Upper arm of a toy robot that becomes a car's door and carries its left front wheel. Datum: shoulder ball's centre, x outward, y rearward, z up; mm.

- Ball 7.4 on a 4 mm neck, pushed in from −x. It turns all ways and must hold 10 mN m by friction. 40 N may pull the arm off but not break it.
- Wheel 32.5 diameter, from x 6.5 to 17, axis along x at (y, z) = (−8, 9.5). Its 5 mm axle leaves 3.9 for a bearing, x 1.3 to 5.2.
- Elbow axis along x at (−5, −29). The forearm's eye is 3 thick with a 4.25 bore, from x 4.9. A 4 × 1.5 O-ring behind it is to be squeezed 20%. A 2 × 6 flange screw comes from inside. The forearm swings 120° forward from hanging straight, where the door is to stop it; its rear face then lies 5.3 behind the elbow axis.
- In car form its lower edge lies 0.25 off a rear body edge through about (−8, −52), (2, −59) and (10, −61). A 3.15 hole there, at (4, −54) and from x 11.2 to 12.4, locates it.
- Stay inside x 17.
- 100,000 a year.

One ABS moulding can be both car panel and joint block if everything draws along x. Only the socket's lips are undercut. The panel is a curved shell 1.5 mm thick. Behind it stands the block with socket and wheel bearing.

The socket is a fork with two upright jaws. Their seats have the ball's own radius and press 0.16 mm into it each side. A 0.24 mm lip on each jaw keeps the ball in. The jaws must spring over the core by that much as the part is ejected, so the mould half that fills the window beside them has to open first. The fork stands in a window with about 1.1 mm beside each jaw, so the window's sides catch the jaws before they bend too far.

The wheel's lug is 3.5 mm thick in the 3.9 mm offered, which leaves 0.4 mm of float. Its bore is 5.25 mm.

At the elbow a 4 mm spigot passes through the eye. Its shoulder is 1.2 mm behind the eye and squeezes the 1.5 mm ring by 20%. The screw seats on the spigot's end, not on the eye, so bending the arm can't loosen it.

A 3 mm pip with a chamfered tip enters the hole in the rear body.

CAD program (build123d, mm):

```python
"""Left door."""

import math
from functools import cache
from build123d import *

WALL = 1.5
RIB = 1.2
DRAFT = 1
PILOT_D = 1.7
SHOULDER_BALL = (7.4, 4)
SOCKET_LIP, SOCKET_RIM = 0.24, -2.2
SHOULDER_PRELOAD = 0.16                 # how far each jaw's seat is drawn into the ball
SEAM_DEPTH = 0.45
FRONT_WHEEL = (6.5, -8, 9.5)
ELBOW = (-5, -29)
BLOCK_X = (-2.2, 5)
DOOR_Y = (-28, -17, -6, 4, 10, 13, 19, 25, 35)
DOOR_X = {8: (12.6, 14, 14.6, 14.7, 14.3, 11.5, 8, 3.3, -6), -18: (12.6, 14, 14.7, 14.8, 14.4, 11.6, 8, 3.3, -6),
          -42: (12.6, 13.9, 14.3, 14.4, 14.2, 11.6, 8, 3.3, -6), -70: (12.6, 13.9, 14.2, 14.3, 14, 11.5, 8, 3.3, -6)}
DOOR_EDGE = [(-8, -51.9, 3), (2, -59, 8), (10.2, -60.8, 0.8), (11, -57.1, 1)]      # in car form the rear body's edge follows it, 0.25 off
DOOR = [(-18.5, -4), (-18.5, -51.9, 0.8), *DOOR_EDGE, (25.2, -61.3, 0.8), (24.7, -40, 25), (20, -23, 15), (13.5, -13, 3), (13, 1)]
DOOR_TOP = [(-40, -8), (4, -8, 6), (11, -1), (50, -1), (50, 40), (-40, 40)]
DOOR_SEAM = [(-13.5, -49.5), (-13.5, -16), (-9, -12.5), (7.5, -14)]
DOOR_HANDLE, DOOR_SILLS, DOOR_RIB_Z = (3.5, 6.7, -48, -40), [((-18.2, -17, -51.3, -9), 11.3), ((-15.8, -14.8, -50, -9), 11.9)], (-49, -23)
DOOR_TAB = [(13.5, -47), (8, -45), (8, -39.5), (13.5, -37.5)]      # x, z; the forearm's stop
DOOR_PIP, DOOR_PIP_D, DOOR_PIP_END = (4, -54), 3, 10.3      # it enters the hole in the rear body
WINDOW = [(13.3, -55.6, 1), (23, -58.4, 1), (22.5, -40.5, 22), (18.3, -24.5, 10), (13.3, -17.5, 0.5)]
SOCKET_BOX = [(-10.3, -9.5), (-10.3, 2.5), (-4.3, 5.8), (-4.3, 13.5, 0.8), (8, 13.5, 1.6), (8, -9.5)]
SOCKET_WINDOW = [(-6.5, -5.2), (-5.4, -6.1), (5.4, -6.1), (6.5, -5.2), (6.5, 4.4), (-3.9, 4.4), (-6.5, 3)]
FORK = [(0, -7), (5.4, -7), (5.4, 2.2), (4, 3.2), (0, 3.2)]
FORK_SLOT = [(0, -7.6), (2.7, -7.6, 2.5), (2.7, 3.8), (0, 3.8)]
BLOCK_POCKET, BLOCK_CORE = (-2.8, 6.5, 5.9, 12), (-9, -7.7, -8, 1.2)
UPPER_ARM = [(-10.5, -6), (-10.5, -18.9), (-2.9, -24), (8, -24), (8, -2), (0, -2)]
UPPER_ARM_ROOM = [(-9, -9.9), (6.5, -9.9), (6.5, -22.5), (-2.5, -22.5), (-9, -18)]
WHEEL_LUG = [(-10.3, -9), (-10.3, -1, 6), (-15, 7, 5), (-11.5, 15, 4), (-4, 14.5, 1), (-3, 5.5), (-6.5, 4), (-6.5, -9)]
EYE_X = (4.9, 7.9)
SPIGOT_D = 4
ELBOW_PILOT_D = 1.6
RING_GAP = 1.2
FOREARM_Y = 5.3
JOURNAL_L = 3.9
BEARING_D = 5.25
END_FLOAT = 0.2


def spot(axis, u, v, h):
    """The point at height h along an axis; u and v are the other two coordinates, in the order x, y, z."""
    return Vector(*{"x": (h, u, v), "y": (u, h, v), "z": (u, v, h)}[axis])


def slope(degrees):
    return math.tan(math.radians(degrees))


def both(half):
    """A symmetric outline from its half, which begins and ends on the centre line."""
    whole = half + [(-p[0], *p[1:]) for p in half[-2:0:-1]]
    return [p for k, p in enumerate(whole) if p[0] or not whole[k - 1][1] == p[1] == whole[(k + 1) % len(whole)][1]]


def rect(u0, u1, v0, v1, r=0):
    return [(u0, v0, r), (u1, v0, r), (u1, v1, r), (u0, v1, r)]


def corners(outline, inset):
    """Each corner (u, v, radius) of an outline drawn in by inset: start, middle and end of its round, its centre and its turn."""
    points = [complex(*p[:2]) for p in outline]
    hand = math.copysign(1, sum((a.conjugate() * b).imag for a, b in zip(points, points[1:] + points[:1])))
    found = []
    for k, p in enumerate(points):
        come, go = p - points[k - 1], points[(k + 1) % len(points)] - p
        come, go = come / abs(come), go / abs(go)
        turn = math.atan2((go / come).imag, (go / come).real)
        side = math.copysign(1, turn)
        p += 1j * hand * inset * (come + go) / (1 + math.cos(turn))
        r = outline[k][2] if len(outline[k]) > 2 else 0
        r = max(r - inset * hand * side, 0) if r else 0
        start = p - come * r * math.tan(abs(turn) / 2)
        centre = start + 1j * side * come * r
        found.append((start, centre + (start - centre) * complex(math.cos(turn / 2), math.sin(turn / 2)), p + go * r * math.tan(abs(turn) / 2), centre, turn))
    return found


def tiers(axis, outline, *levels):
    """A solid through copies of an outline, each level a (height, inset): flat flanks and conical corners."""
    deepest = [corners(outline, inset) for _, inset in levels]
    outline = [p if all(abs(ring[k][0] - ring[k][3]) > 0.05 for ring in deepest) else p[:2] for k, p in enumerate(outline)]
    rings = [[(*(spot(axis, p.real, p.imag, h) for p in c[:4]), c[4]) for c in corners(outline, inset)] for h, inset in levels]
    about, faces = spot(axis, 1, 0, 0).cross(spot(axis, 0, 1, 0)), []
    for low, high in zip(rings, rings[1:]):
        for k, (a, b) in enumerate(zip(low, high)):
            faces.append(Face(Wire.make_polygon([low[k - 1][2], a[0], b[0], high[k - 1][2]])))
            if a[0] != a[2]:
                faces.append(Face.revolve(Edge.make_line(a[0], b[0]), abs(math.degrees(a[4])), Axis(a[3], about * a[4])))
    for ring in (rings[0], rings[-1]):
        edges = [Edge.make_line(ring[k - 1][2], c[0]) for k, c in enumerate(ring)] + [Edge.make_three_point_arc(*c[:3]) for c in ring if c[0] != c[2]]
        faces.append(Face(Wire(edges)))
    return Solid(Shell(faces))


def prism(axis, outline, root, tip, draft=DRAFT, inset=0, true_at=None):
    """An outline extruded from root to tip, narrowing by the draft; it has its drawn size at the root or at true_at."""
    way, true_at = math.copysign(slope(draft), tip - root), root if true_at is None else true_at
    return tiers(axis, outline, *[(h, inset + (h - true_at) * way) for h in (root, tip)])


def turned(axis, centre, profile):
    """A (radius, height) profile revolved about a line along the axis."""
    section = Face(Wire.make_polygon([spot(axis, centre[0] + r, centre[1], h) for r, h in profile]))
    return Solid.revolve(section, 360, Axis(spot(axis, *centre, 0), spot(axis, 0, 0, 1)))


def post(axis, centre, d, root, tip, draft=0.5, lead=0):
    """A round boss or core pin of diameter d at its root, with a chamfer at its tip."""
    r, way = d / 2 - abs(tip - root) * slope(draft), math.copysign(1, tip - root)
    return turned(axis, centre, [(0, root), (d / 2, root), *([(r, tip - way * lead), (r - lead, tip)] if lead else [(r, tip)]), (0, tip)])


def pilot(axis, centre, mouth, floor, d=PILOT_D, draft=0.6):
    """A cored hole with a lead-in, of diameter d at half its depth."""
    way, taper = math.copysign(1, floor - mouth), abs(floor - mouth) / 2 * slope(draft)
    r = d / 2 + taper
    return turned(axis, centre, [(0, mouth - way), (r + 0.3, mouth - way), (r + 0.3, mouth), (r, mouth + 0.3 * way), (d / 2 - taper, floor), (0, floor)])


def stripe(path, width):
    """The outline of a line of some width."""
    points = [complex(*p) for p in path]
    ways = [(b - a) / abs(b - a) for a, b in zip(points, points[1:])]
    across = [1j * width * (a + b) / abs(a + b) ** 2 for a, b in zip(ways[:1] + ways, ways + ways[-1:])]
    return [(q.real, q.imag) for q in [p + n for p, n in zip(points, across)] + [p - n for p, n in zip(points, across)][::-1]]


def spline(points, t):
    """The point at t (0 to 1) of the cubic curve with these control points."""
    spans = len(points) - 3
    knots = [0, 0, 0, *range(spans + 1), spans, spans, spans]
    k = max(min(int(t * spans), spans - 1), 0)
    row = list(points[k:k + 4])
    for level in (1, 2, 3):
        for j in range(3, level - 1, -1):
            share = (t * spans - knots[k + j]) / (knots[k + j + 4 - level] - knots[k + j])
            row[j] = tuple(a + (b - a) * share for a, b in zip(row[j - 1], row[j]))
    return row[3]


def skin(net, depth, inward):
    """All that lies behind a sculpted surface, taken depth below it; inward is the way that the core draws out."""
    inward, step = Vector(inward), 1e-4
    rows, columns = 5 * len(net), 4 * len(net[0])
    grid = []
    for i in range(rows + 1):
        here, on = ([spline(column, i / rows + d) for column in zip(*net)] for d in (0, step))
        grid.append([])
        for j in range(columns + 1):
            p = Vector(spline(here, j / columns))
            normal = (Vector(spline(on, j / columns)) - p).normalized().cross((Vector(spline(here, j / columns + step)) - p).normalized()).normalized()
            grid[-1].append(p + normal * math.copysign(1, normal.dot(inward)) * depth)
    return Solid.extrude(Face.make_surface_from_array_of_points(grid, tol=0.02, min_deg=3), inward * 120)


@cache
def door_skin(depth):
    return skin([[(x, y, z) for x, y in zip(xs, DOOR_Y)] for z, xs in DOOR_X.items()], depth, (-1, 0, 0))


def ball_room(d, preload):
    """Seats, lips and lead-ins of two jaws, at +Y and -Y of a ball that comes in from -X. They have the ball's own radius, so that it can't wedge them."""
    r = d / 2
    lip = -math.sqrt(r * r - (r - SOCKET_LIP) ** 2)
    seats = [Solid.make_sphere(r, Plane((0, s * preload, 0), x_dir=(0, s, 0), z_dir=(1, 0, 0))) for s in (-1, 1)]
    way_in = [(0, SOCKET_RIM - 0.1), (r + 0.6, SOCKET_RIM - 0.1), (r, lip - 0.15), (r, 0), (0, 0)]
    mouths = [turned("x", (s * (preload + SOCKET_LIP), 0), way_in) for s in (-1, 1)]
    return [seats[0] & seats[1], mouths[0] & mouths[1]]


def door_top():
    """The room of the front wheel, above the door and outside its block."""
    return prism("x", DOOR_TOP, 30, BLOCK_X[1], 3, 0, 14)


def block_pocket():
    return prism("x", rect(*BLOCK_POCKET, 0.5), BLOCK_X[1] + 1, BLOCK_X[0] + WALL)


def socket_window():
    return prism("x", SOCKET_WINDOW, BLOCK_X[1] + 1, BLOCK_X[0] - 1, 0.5, 0, 0)


@cache
def make_left_door():
    (inner, outer), seat, stop = BLOCK_X, EYE_X[1] + RING_GAP, ELBOW[0] + FOREARM_Y + 0.1
    with BuildPart() as door:
        add(prism("x", DOOR, 16, -4, DRAFT, 0, 13) & door_skin(0))
        add(door_skin(WALL), mode=Mode.SUBTRACT)
        add(Compound([prism("x", o, 18, 0, 0) for o in (stripe(DOOR_SEAM, 0.6), WINDOW)]).cut(door_skin(SEAM_DEPTH)), mode=Mode.SUBTRACT)
        add(tiers("x", rect(*DOOR_HANDLE, 1.5), (13.5, 0), (15, 0.2), (15.6, 0.9)))
        fittings = [*[prism("x", rect(*sill), 14, edge) for sill, edge in DOOR_SILLS],
                    prism("x", rect(stop, stop + RIB, *DOOR_RIB_Z), 15, 11.5, DRAFT, 0, 11),
                    prism("y", DOOR_TAB, -5, 5, 0) & prism("x", rect(stop, stop + RIB, -60, -30), 15, 5, DRAFT, 0, 11),
                    turned("x", ELBOW, [(0, 15), (3.6, 15), (3.5, seat), (SPIGOT_D / 2, seat), (SPIGOT_D / 2, EYE_X[0] + 0.2), (SPIGOT_D / 2 - 0.2, EYE_X[0]), (0, EYE_X[0])]),
                    post("x", DOOR_PIP, DOOR_PIP_D + 0.05, 15, DOOR_PIP_END, 0.5, 0.7),
                    prism("x", UPPER_ARM, 15, inner + 0.7, 0.6, 0, 5) - prism("x", UPPER_ARM_ROOM, -5, 16, 0.6, 0, 5)]
        add([piece & door_skin(WALL / 2) for piece in fittings])
        add(prism("x", SOCKET_BOX, outer, inner))
        add(prism("x", WHEEL_LUG, outer, outer - JOURNAL_L + 2 * END_FLOAT))
        add([socket_window(), block_pocket(), prism("x", rect(*BLOCK_CORE), inner - 1, outer - WALL, 0.6, 0, 0), door_top()], mode=Mode.SUBTRACT)
        add(prism("x", both(FORK), inner, outer, 0.5, 0, 0))
        add(prism("x", both(FORK_SLOT), inner - 1, outer, 0.5, 0, 0), mode=Mode.SUBTRACT)
        add(ball_room(SHOULDER_BALL[0], SHOULDER_PRELOAD), mode=Mode.SUBTRACT)
        add(pilot("x", FRONT_WHEEL[1:], outer - JOURNAL_L + 2 * END_FLOAT, outer + 1, BEARING_D, 0), mode=Mode.SUBTRACT)
        add(pilot("x", ELBOW, EYE_X[0], 12.5, ELBOW_PILOT_D), mode=Mode.SUBTRACT)
    return door.part


result = make_left_door()
```
